- Holds the output bearing of a geared drive and centres the drive in the machine.
- Datum: the mounting face, positive toward the output.
- Machine: bore 59 H7, 8 mm deep; water must not pass.
- Gear housing behind: bore 45 H6, free for 6 mm.
- Bearing: crossed rollers, 41 mm outside, 8 mm wide, front face at 5.5 mm. Its split outer ring must be clamped endwise and stand 0.03 to 0.08 mm proud before that. A shim, picked from 0.15 to 0.35 mm, lies behind it.
- Retainer in front: 55 mm rim, to be centred here. Eight M2 screws on a 49.2 mm circle, the first at 68°, run through to threads in the housing.
- A 36 mm carrier turns inside, up to 3 mm behind the datum.
- Load: 660 N across the axis, 14 mm ahead of the datum.
- 3,000 a year.

The bearing must sit true to the machine and to the gear housing, so the 41 mm seat, the 59 h7 pilot and the spigot behind it are turned in one chucking, the spigot with a grooving tool before the ring is parted off. A 45 mm spigot, h6 with 0.01 mm taken off, centres the ring in the housing.

The seat is 8.16 mm deep. With a 0.2 mm shim the bearing stands 0.04 mm proud, and the retainer draws it down. Behind it a lip 1.8 mm thick, bored 37.5 mm, backs the outer ring and clears the carrier by 0.75 mm.

The load acts 12.5 mm ahead of the bearing's middle, so it tilts the ring with 8.3 N·m. Spread over eight screws that is 4 × 8.3 / (8 × 0.0492) = 84 N on the worst, little for an M2.

A groove with a 55.8 mm floor takes a 2 mm O-ring at 20% squeeze. Flange sealant between ring and housing, and between ring and retainer, closes the way round it through the screw holes. The wall round the bearing is only 2 mm at the spigot, so the ring is C45 steel, which also grows with the bearing.

The model, in OpenSCAD:

```openscad
// Pilot ring.

$fn = 192;

EDGE = 0.3;  // broken edges
LEAD = 0.5;  // lead-in chamfers
SPIGOT_PLAY = 0.03;  // the width of h7 at 59 mm; half of it comes off the pilot's diameter
GEAR_SPIGOT_PLAY = 0.01;  // off the diameter of the spigot that centres this ring in the gear housing
CLEARANCE = 2.2;
OUTPUT_BEARING = [25, 41, 8];  // crossed rollers
PILOT_O_RING = [55, 2];  // bore, cord
O_RING_DEPTH = 0.8;  // of the groove, in cords
O_RING_WIDTH = 1.3;
SHAFT_L = 24;
ADAPTER_T = 8;
BARREL_L = 29;
MOUNT_T = 8;
HOUSING_BORE = 45;
FACE = 7;
WASHER_T = 0.3;
END_PLAY = 0.1;
CARRIER_WEB = 3.4;
CARRIER_SHOULDER = [30, 0.5];
SHAFT_END_GAP = 0.7;
TEETH_OVER = 0.5;  // sun and ring reach past the planets
SUN_SHANK_L = 6;
NOSE_PILOT_D = 59;  // pilot 59 h7 for the machine's bore, which the gear passes first
NOSE_PILOT_L = 7;
PILOT_O_RING_AT = 1.7;
PILOT_SPIGOT_L = 4.5;
PILOT_LIP_D = 37.5;
SHIM_T = 0.2;  // the shim is picked, 0.15 to 0.35, so that the bearing's split ring stands 0.03 to 0.08 proud of the retainer's seat
NIP = 0.04;
RETAINER_D = 55;
RETAINER_SCREWS = 8;
RETAINER_CIRCLE = 49.2;
RETAINER_START = 68;
SUN_Z = SHAFT_L + SHAFT_END_GAP + SUN_SHANK_L;
PLANET_Z = SUN_Z + TEETH_OVER;
CARRIER_Z = PLANET_Z + FACE + WASHER_T + END_PLAY;
OUTPUT_BEARING_Z = CARRIER_Z + CARRIER_WEB + CARRIER_SHOULDER[1];
RETAINER_Z = OUTPUT_BEARING_Z + OUTPUT_BEARING[2];
HOUSING_L = BARREL_L + MOUNT_T;
MOUNT_Z = ADAPTER_T + HOUSING_L;
SHIM_Z = OUTPUT_BEARING_Z - SHIM_T;

SEAT_EDGE = 0.2;  // broken edges of the bearing and retainer seats
eps = 0.1;

// The (radius, z) corners of the outside, from the spigot up
spigot_r = (HOUSING_BORE - GEAR_SPIGOT_PLAY) / 2;
pilot_r = (NOSE_PILOT_D - SPIGOT_PLAY / 2) / 2;
PILOT_OUTSIDE = [
    [spigot_r - LEAD, -PILOT_SPIGOT_L],
    [spigot_r, -PILOT_SPIGOT_L + LEAD],
    [spigot_r, 0],
    [pilot_r - LEAD, 0],
    [pilot_r, LEAD],
    [pilot_r, NOSE_PILOT_L - LEAD],
    [pilot_r - LEAD, NOSE_PILOT_L],
];

// The corners of the bore, from the retainer's seat down to the lip
lip_r = PILOT_LIP_D / 2;
bearing_r = OUTPUT_BEARING[1] / 2;
retainer_r = RETAINER_D / 2;
shim_seat = SHIM_Z - MOUNT_Z;
retainer_seat = RETAINER_Z - NIP - MOUNT_Z;
PILOT_INSIDE = [
    [retainer_r + SEAT_EDGE, NOSE_PILOT_L],
    [retainer_r, NOSE_PILOT_L - SEAT_EDGE],
    [retainer_r, retainer_seat],
    [bearing_r + SEAT_EDGE, retainer_seat],
    [bearing_r, retainer_seat - SEAT_EDGE],
    [bearing_r, shim_seat],
    [lip_r + EDGE, shim_seat],
    [lip_r, shim_seat - EDGE],
    [lip_r, -PILOT_SPIGOT_L + EDGE],
    [lip_r + EDGE, -PILOT_SPIGOT_L],
];

// Groove for an O-ring of the given cord on a spigot of d
module o_ring_groove(d, cord, start) {
    floor_r = d / 2 - O_RING_DEPTH * cord;
    rotate_extrude()
        translate([floor_r, start])
            square([d / 2 + eps - floor_r, O_RING_WIDTH * cord]);
}

module retainer_holes() {
    for (k = [0 : RETAINER_SCREWS - 1])
        rotate([0, 0, RETAINER_START + 360 * k / RETAINER_SCREWS])
            translate([RETAINER_CIRCLE / 2, 0, -eps])
                cylinder(d = CLEARANCE, h = NOSE_PILOT_L + 2 * eps);
}

difference() {
    rotate_extrude()
        polygon(concat(PILOT_OUTSIDE, PILOT_INSIDE));
    o_ring_groove(NOSE_PILOT_D, PILOT_O_RING[1], PILOT_O_RING_AT);
    retainer_holes();
}
```
